A slurry pump is screwed down on the head of a dredger, over its suction box. The part is the fixed base under the pump.

- Datum: the pump's upright axis; x to the right, y forward, in mm.
- Below: a suction box, 108 wide inside, from y = -46 to 45. From y = 45 forward, a 4 mm sheet roof touches the part's underside.
- Above: a flat wear plate with an 80 mm inlet on the axis. It follows the pump's spiral room, radius 101 to 112, and an outlet pocket of radius 38 at (127, 76), and needs support all over.
- Seven M8 screws at (40, 128), (158, 121), (179, 58), (113, 20), (76, -86), (-88, -78), (-98, 74). They reach 8.2 mm below the wear plate.
- Load: about 10 kN on the screws, from 2.5 bar in the pump.
- Sand and water; 40 a year.

The pump comes off for wear, but its base stays, so the threads belong in the base. I use a 304 plate 10 mm thick, welded to the suction box and the hood's roof.

Ten millimetres follow from the screws. They enter by 8.2 mm, one diameter of thread, and end 1.8 mm above the sheet roof that closes some of the holes from below. In an 8 mm plate they would strike it before they clamp. Each screw carries about 10/7 = 1.4 kN from the pressure, which that thread bears easily.

The outline runs 9 mm outside the spiral room, with a lobe of 16 mm radius round each screw, so the wear plate is backed everywhere without a large square plate in the way. The 80 mm inlet fits between the box's walls. A laser cuts all of this in one pass; the seven holes are then drilled and tapped in a jig, to match the parts above.

The model, in FreeCAD:

```python
"""Pump seat."""

import math

import FreeCAD as App
import Part
from FreeCAD import Vector

PLATE_T = 10
INLET_D = 80
CASING_WALL = 9
CASING_BOSS = 16
VOLUTE = [((-2, -2), 101), ((-2, 2), 105), ((5, 2), 112)]  # centre and radius of three quarters of the spiral room; the outlet pocket takes the fourth
OUTLET = (127, 76)
OUTLET_R = 38
CASING_BOLTS = [(40, 128), (158, 121), (179, 58), (113, 20), (76, -86), (-88, -78), (-98, 74)]


def cylinders(points, d):
    return [Part.makeCylinder(d / 2, PLATE_T, Vector(x, y, 0)) for x, y in points]


def arc(centre, radius, start, size):
    circle = Part.Circle(Vector(*centre, 0), Vector(0, 0, 1), radius)
    return Part.Arc(circle, math.radians(start), math.radians(start + size)).toShape()


def line(a, b):
    return Part.LineSegment(Vector(*a, 0), Vector(*b, 0)).toShape()


def volute(out):
    """The spiral room and its outlet pocket, grown by out."""
    (c1, r1), (c2, r2), (c3, r3) = VOLUTE
    (x, y), r, tongue = OUTLET, OUTLET_R + out, (c1[0] + r1 + out, OUTLET[1] - OUTLET_R - out)
    fillet = 6
    edges = [
        arc(centre, radius + out, start, 90)
        for centre, radius, start in ((c1, r1, 270), (c2, r2, 180), (c3, r3, 90))
    ]
    edges += [
        line((c3[0], c3[1] + r3 + out), (x, y + r)),
        arc(OUTLET, r, 270, 180),
        line((x, y - r), (tongue[0] + fillet, tongue[1])),
        arc((tongue[0] + fillet, tongue[1] - fillet), fillet, 90, 90),
        line((tongue[0], tongue[1] - fillet), (tongue[0], c1[1])),
    ]
    return Part.Face(Part.Wire(edges))


plate = volute(CASING_WALL).extrude(Vector(0, 0, PLATE_T))
plate = plate.multiFuse(cylinders(CASING_BOLTS, 2 * CASING_BOSS)).removeSplitter()

result = plate.cut(cylinders([(0, 0)], INLET_D) + cylinders(CASING_BOLTS, 8))
Part.show(result)
```
